Two air lines at up to 4 bar must pass from the fixed gear case to a turning hub, whose centre is taken by a strip of PVC. Design the fixed ring round the hub.

Datum is the case's front face, on the hub's axis. The hub's journal is 90 mm and turns at 3 rev/min, both ways. Its two air holes open 13 and 29 mm ahead of the datum. The hub widens to a flange 43 mm ahead. The case has a 110 mm bore, free for the first 3 mm, with a grease seal behind. It also has four M6 clearance holes on a 134 mm circle, at 45°; the screws reach 12.5 mm past the face. Hub and case may be 0.12 mm out of line.

The hoses are 10 mm, with G1/8 fittings, and come from above. Leaking air must not blow into the gear case. Six a year.

The bore is 90.4 mm, 0.2 mm clear of the journal on each side, so 0.12 mm of misalignment never brings metal to metal. O-rings do the sealing.

Three grooves of 95 mm, at 5, 21 and 37 mm, take 3 mm rings and squeeze them to 2.5 mm, or 17%. Two 6 mm wide galleries lie between them, over the hub's holes. With 42 mm of length, 1 mm stays free at the flange.

I turn it from 6061. Grooves and the 109.94 mm spigot are cut in one chucking, so that the seals run true to the case. The four threads are 14.5 mm deep.

A flat on top, 71 mm from the axis, takes both G1/8 ports. They are 29 mm apart, which leaves room for a spanner. At the bottom a slot 4 mm wide vents the space behind the last O-ring, so a leak goes outside and not past the grease seal.

The model, in build123d:

```python
"""Swivel ring."""

import math
from build123d import *

PITCH = {5: 0.8, 6: 1, 8: 1.25, 10: 1.5, 12: 1.75, 16: 2}  # ISO metric coarse
G18 = (9.73, 0.907, 8.8)
LEAD_IN = 0.5
HUB_JOURNAL = 90
PASSAGE_D = 5
SWIVEL_D, SWIVEL_L, SWIVEL_BORE, SWIVEL_FLAT, SWIVEL_SPIGOT_H, SWIVEL_PCD, SWIVEL_TAP = 150, 42, 90.4, 71, 3, 134, 14.5  # 0.2 a side off the hub; dowels and spigots stray by 0.12
SWIVEL_SEALS, SEAL_GROOVE, GALLERIES, GALLERY, SWIVEL_PORTS = (5, 21, 37), (95, 4), (13, 29), (96, 6), (-12, 12)
VENT_W, VENT_DEPTH = 4, 1
FRONT_SEAL = (HUB_JOURNAL, 110, 12)
HOUSING_FIT = 0.06
UP = (Align.CENTER, Align.CENTER, Align.MIN)


def circle_points(pcd, count, start=0):
    return [(pcd / 2 * math.cos(math.radians(start + 360 * k / count)), pcd / 2 * math.sin(math.radians(start + 360 * k / count))) for k in range(count)]


def level(points, z):
    return [(x, y, z) for x, y in points]


def half_section(points):
    """The face of a turned piece, from (radius, z) corners."""
    return Face(Wire.make_polygon([(r, 0, z) for r, z in points]))


def drill(points, way, d, depth):
    """Plain holes that enter at the points and run the given way."""
    with Locations(*[Plane(p, z_dir=way) for p in points]):
        Cylinder(d / 2, depth, align=UP, mode=Mode.SUBTRACT)


def tap(points, way, d, depth):
    """Blind metric threads, drilled three pitches deeper."""
    drill(points, way, d, depth)
    drill(points, way, d - PITCH[d], depth + 3 * PITCH[d])


def port(points, way, thread, depth, drilled):
    drill(points, way, thread[0], depth)
    drill(points, way, thread[2], drilled)


SWIVEL_SCREWS = circle_points(SWIVEL_PCD, 4, 45)


def swivel_profile():
    b, s = SWIVEL_BORE / 2, (FRONT_SEAL[1] - HOUSING_FIT) / 2
    return [(b, -SWIVEL_SPIGOT_H), (s - LEAD_IN, -SWIVEL_SPIGOT_H), (s, LEAD_IN - SWIVEL_SPIGOT_H), (s, 0), (SWIVEL_D / 2, 0), (SWIVEL_D / 2, SWIVEL_L - 1), (SWIVEL_D / 2 - 1, SWIVEL_L),
            (b + LEAD_IN, SWIVEL_L), (b, SWIVEL_L - LEAD_IN)]


with BuildPart() as ring:
    revolve(half_section(swivel_profile()), Axis.Z)
    for places, (d, width) in ((SWIVEL_SEALS, SEAL_GROOVE), (GALLERIES, GALLERY)):
        drill([(0, 0, z - width / 2) for z in places], (0, 0, 1), d, width)
    with Locations((0, SWIVEL_FLAT, 0)):
        Box(SWIVEL_D, SWIVEL_D, SWIVEL_L, align=(Align.CENTER, Align.MIN, Align.MIN), mode=Mode.SUBTRACT)
    mouths = [(x, SWIVEL_FLAT, z) for x, z in zip(SWIVEL_PORTS, GALLERIES)]
    port(mouths, (0, -1, 0), G18, 8, 11)
    drill(mouths, (0, -1, 0), PASSAGE_D, SWIVEL_FLAT - SWIVEL_BORE / 2 + PASSAGE_D)
    tap(level(SWIVEL_SCREWS, 0), (0, 0, 1), 6, SWIVEL_TAP)
    with Locations((0, 0, VENT_DEPTH)):  # lets air that passes the last O-ring out, instead of into the gear case
        Box(VENT_W, SWIVEL_D, SWIVEL_L, align=(Align.CENTER, Align.MAX, Align.MAX), mode=Mode.SUBTRACT)

result = ring.part
```
